A depth camera sits in a pod on the nose of an outdoor robot, looking forward through a window. The bracket holds it there from behind. All positions are from the centre of the camera's back face.

- Camera: 110 g, with two M3 threads 45 mm apart on the horizontal centre line, and a 12 mm round socket in the middle that takes a screwed plug.
- Pod: two bosses with M3 threads, 54 mm to each side, ending level with the camera's back.
- The camera's face has to squeeze a sponge seal from 3 to 2 mm.
- Bracket and camera go in through an opening 132 x 34 mm with 8 mm corners.
- Damp air and constant shaking from paving.
- 30 a year.

The camera's back and the pod's bosses end in the same plane, so a flat strip across both does the job with no bends. Tightened on the bosses, it also sets the seal's squeeze, since the bosses stop it at the right depth.

I make it from 2 mm 5052, laser-cut, tumbled to take off the edges, and left bare, since this alloy stands up to damp. It is 120 x 26 mm with 4 mm corners, which passes the 132 x 34 mm opening and leaves 6 mm of metal beyond the outer hole centres. The camera's weight is only about 1 N. The main load is the seal: about 1000 mm² of soft sponge, which at a third squeeze takes roughly 0.05 MPa, so it pushes back with some 50 N. The camera is 94 mm wide, so its back bears on the strip to within 7 mm of each boss screw. 25 N a side on that lever is 175 N mm, or 26 MPa in the 10 mm of width left beside the centre hole, against a yield of about 190 MPa, and the strip gives by less than 0.1 mm. So 2 mm is ample even when shaken.

Four 3.4 mm holes lie on one line, at 22.5 and 54 mm from the middle. Their play lets the camera be squared to the window. A 16 mm hole in the centre clears the 12 mm socket.

CAD program (build123d, mm):

```python
"""Camera bracket."""

from build123d import *

POD_BOSS_Y = 54
CAMERA_PITCH = 45
SHEET = 2
CLEAR = {3: 3.4, 4: 4.5, 5: 5.5, 6: 6.6, 8: 9, 10: 11}  # ISO 273 clearance holes
SIDES = (-1, 1)  # left, right

with BuildPart() as bracket:
    with BuildSketch():
        RectangleRounded(2 * POD_BOSS_Y + 12, 26, 4)
        with Locations(*[(side * y, 0) for side in SIDES for y in (POD_BOSS_Y, CAMERA_PITCH / 2)]):
            Circle(CLEAR[3] / 2, mode=Mode.SUBTRACT)
        Circle(8, mode=Mode.SUBTRACT)  # for the plug
    extrude(amount=SHEET)

result = bracket.part
```
